Three display fans hang on one square post, and their blade circles overlap. To keep the blades apart, the top and bottom fans must run 15 mm further forward than the middle one, though all three use the same bracket. This part makes the difference.

- Post: flat front, 40 mm wide. A rubber grommet with a 27 mm lip, 2 mm proud, sits at the fan's centre.
- Bracket: flat back, 60 mm high and 80 mm wide, with a 28 mm lead hole at the centre.
- Two M6 bolts pass from bracket to post, 21 mm above and below the centre.
- The fan's leads, with their plug, run through the middle.
- The fan and bracket weigh 2 kg and hang about 150 mm in front of the post. The faces must stay parallel, or the blade planes close up.
- Visible through the clear cabin wall, against a black post.
- 200 a year.

The job is two parallel faces 15 mm apart. Flat 6061 bar has them already, so I saw it into blocks of 40 x 60 mm, drill three holes in a jig, tumble off the burrs and anodise them black to match the post. Milling would add cost and no function.

The block is as wide as the post and as high as the bracket, so the joint bears over the full height and no edge shows beside the post. The fan's moment, 2 x 9.81 x 0.15 = 2.9 N m, is small for a seat 60 mm high.

The middle hole is 28 mm. It clears the grommet's 27 mm lip, so the block lies on steel and not on rubber, and it matches the bracket's hole for the leads. The bolts have 6.6 mm holes, with 3.7 mm of metal left toward the middle hole. That is enough, since the block is only squeezed.

The part in CadQuery (millimetres):

```python
"""Spacer."""

import cadquery as cq

CLEAR = {3: 3.4, 4: 4.5, 5: 5.5, 6: 6.6, 8: 9}  # ISO 273, medium
POLE_W = 40
SPACER_T = 15
BRACKET_H = 60
BRACKET_BOLTS = 42
LEAD_HOLE = 28
BOLT_PAIR = [(0, side * BRACKET_BOLTS / 2) for side in (-1, 1)]

spacer = (
    cq.Workplane("XY")
    .rect(POLE_W, BRACKET_H)
    .extrude(SPACER_T)
    .faces(">Z")
    .workplane(origin=(0, 0, SPACER_T))
    .hole(LEAD_HOLE)
    .pushPoints(BOLT_PAIR)
    .hole(CLEAR[6])
)

result = spacer
```
